The forearm of a robot is an aluminium tube that has to be joined to the casting of its first wrist joint. Please design the piece between them; we need 300 a year.

Datum is the casting's face, where the tube also ends. The tube is 78 mm outside. Its end is bored to 74 mm over 26 mm, with a 0.8 mm chamfer at the mouth, and has two 4.1 mm holes for 4 × 6 dowels, 12.5 mm from the end at 155° and 205°.

The casting's socket is 86 mm across and 10 deep, and narrows to 85 mm over its last 2.7 mm for a seal. Its floor is open over 78 mm. Ten radial M3 × 8 screws come through its wall 4.3 mm below the face, at 36° steps from 90°, the first moved on to 96°. Each reaches 5.5 mm into the spigot.

Wires run through the middle and need one M3 screw for a tie mount near the opening. When the wrist's brake slips, the joint is twisted with 91 N·m or, 60 mm from the wrist's axis, bent with about 120 N·m. It must keep out splashed water.

Two round fits on one axis make this a turned part, cut from thick 6061-T6 tube.

On the casting's side a spigot of 85.88 mm fills the socket, with an O-ring 2 mm from its floor. The ten threads are blind, 6.5 mm deep, so water that gets past a screw stays out of the arm. That needs a thick ring, so the opening is 64 mm there. The ring's end face has room for the tie mount's thread.

On the tube's side a plug of 73.8 mm reaches 25 mm in and leaves 0.1 mm all round for epoxy. In twist the bond sees 91 000 / (37 × 5800 mm²) = 0.4 MPa. The two dowels clock the tube and back up the bond. The plug's wall is 2.4 mm; 120 N·m bends it with about 13 MPa. A 0.8 mm fillet eases its root.

The model, in CadQuery:

```python
"""Wrist collar."""

import math
import cadquery as cq

LEAD, BREAK = 0.5, 0.3  # lead-in chamfer, broken edge
BOND = 0.1
SPIGOT_FIT = 0.06  # off the radius of a spigot that goes into a milled socket
PITCH = {2.5: 0.45, 3: 0.5, 4: 0.7, 5: 0.8, 6: 1}
TAP_DRILL = {2.5: 2.05, 3: 2.5, 4: 3.3, 5: 4.2, 6: 5}
SUNK = 2.24  # ISO 10642: head over thread
PORT_STEP, BAND = 0.5, 1  # the port is this much slimmer than the barrel; depth of the band's seat over its screws
BAND_LIP, LIP_HEIGHT = 0.7, 0.4  # keeps the band from walking onto the turning gap
PORT_SCREWS = 10
ODD_SCREW = 6  # one port screw stands so many degrees off its step, so that a spigot goes on one way only
O_GROOVE, SPIGOT_SEAL = (1.5, 0.8), 2  # the spigot's O-ring: its groove's width and depth, and how far it lies from the socket's floor
SEAL_STEP, SEAL_LAND, SEAL_RAMP = 0.5, 2.7, 0.9  # a socket narrows behind its screw holes, so the O-ring passes them free and is squeezed on a ramp of 29 degrees

# The small joint module
r = 51  # barrel
bolt = 3  # thread of port and gear screws
socket = 10  # depth of the port's socket
port_screw = 8  # length
sink = 4  # its head lies this far under the band's seat
gear_r = 45
head_r = r - PORT_STEP - BAND - sink
screw_depth = round(SUNK * bolt / 2 + BAND_LIP + LIP_HEIGHT / 2, 1)
spigot = gear_r - 2
seal_r = spigot - SEAL_STEP
seal_z = SPIGOT_SEAL - socket  # from the port's face

FORE_TUBE = 78
SEAT_WALL = 2
PLUG, PLUG_WALL, PLUG_FILLET = 25, 2.5, 0.8
TUBE_PIN = (4, 6)
TUBE_PINS = (155, 205)  # on one flank, where the load bends the tube least
SPIGOT_BACK = 4.5  # a collar's wall behind its threads, which are blind to keep water out
MOUNT_IN, MOUNT_THREAD = 3, 5.5  # the tie mount's screw: from the edge of the collar's bore, and its thread's depth


def corners(rows):
    """Rows of (r, z) or (r, z, chamfer) as plain corners."""
    points = []
    for k, row in enumerate(rows):
        for other in (rows[k - 1], rows[(k + 1) % len(rows)]) if len(row) > 2 else [None]:
            share = row[2] / math.dist(row[:2], other[:2]) if other else 0
            points.append(tuple(a + share * (b - a) for a, b in zip(row[:2], other or row)))
    return points


def turned(rows):
    return cq.Workplane("XZ").polyline(corners(rows)).close().revolve(360, (0, 0, 0), (0, 1, 0))


def drill_depth(d, depth):
    return depth + 2 * PITCH[d]


def tapped(d, depth):
    """A blind tapped hole down from z = 0: the thread, the tap drill beyond it, and its point."""
    core, deep = TAP_DRILL[d] / 2, drill_depth(d, depth)
    return turned([(0, 0), (d / 2, 0), (d / 2, -depth), (core, -depth), (core, -deep), (0, -deep - 0.6 * core)])


port_thread = port_screw + 1 - (head_r - spigot)  # the screw and a turn to spare
plug = FORE_TUBE / 2 - SEAT_WALL - BOND
outer = spigot - SPIGOT_FIT
inner = spigot - port_thread - SPIGOT_BACK
bore = FORE_TUBE / 2 - SEAT_WALL - PLUG_WALL
ramp = SEAL_LAND - socket

# z = 0 is the port's face. A spigot for the port, and a plug that is bonded into the tube.
# The end of the spigot that carries the O-ring clears the bore, so the spigot alone locates.
collar = turned([
    (inner, -socket, BREAK),
    (seal_r - BOND, -socket, BREAK),
    (seal_r - BOND, ramp + LEAD),
    (outer, ramp + SEAL_RAMP + 2 * BOND),
    (outer, 0),
    (plug, 0),
    (plug, PLUG, 1),
    (bore, PLUG, LEAD),
    (bore, 0),
    (inner, 0, BREAK),
])
collar = (
    collar.edges("%CIRCLE")
    .filter(lambda e: abs(e.radius() - plug) < 0.01 and abs(e.Center().z) < 0.01)
    .fillet(PLUG_FILLET)
)

seal_groove = (
    cq.Workplane("XY", origin=(0, 0, seal_z - O_GROOVE[0] / 2))
    .circle(r)
    .circle(seal_r - O_GROOVE[1])
    .extrude(O_GROOVE[0])
)
collar = collar.cut(seal_groove)

# The cross pins in the tube's skin
pin = (
    cq.Workplane("YZ", origin=(FORE_TUBE / 2, 0, PLUG / 2))
    .circle(TUBE_PIN[0] / 2)
    .extrude(-FORE_TUBE / 4)
)
for angle in TUBE_PINS:
    collar = collar.cut(pin.rotate((0, 0, 0), (0, 0, 1), angle))

# The port screws round the z axis
port_hole = (
    tapped(bolt, port_thread)
    .rotate((0, 0, 0), (0, 1, 0), 90)
    .translate((spigot, 0, -screw_depth))
)
for k in range(PORT_SCREWS):
    angle = 90 + 360 * k / PORT_SCREWS + ODD_SCREW * (k == 0)
    collar = collar.cut(port_hole.rotate((0, 0, 0), (0, 0, 1), angle))

# The tie mount's screw, on the face beside the collar's narrowest bore
mount_screw = (
    tapped(3, MOUNT_THREAD)
    .rotate((0, 0, 0), (1, 0, 0), 180)
    .translate((-inner - MOUNT_IN, 0, -socket))
)
result = collar.cut(mount_screw)
```
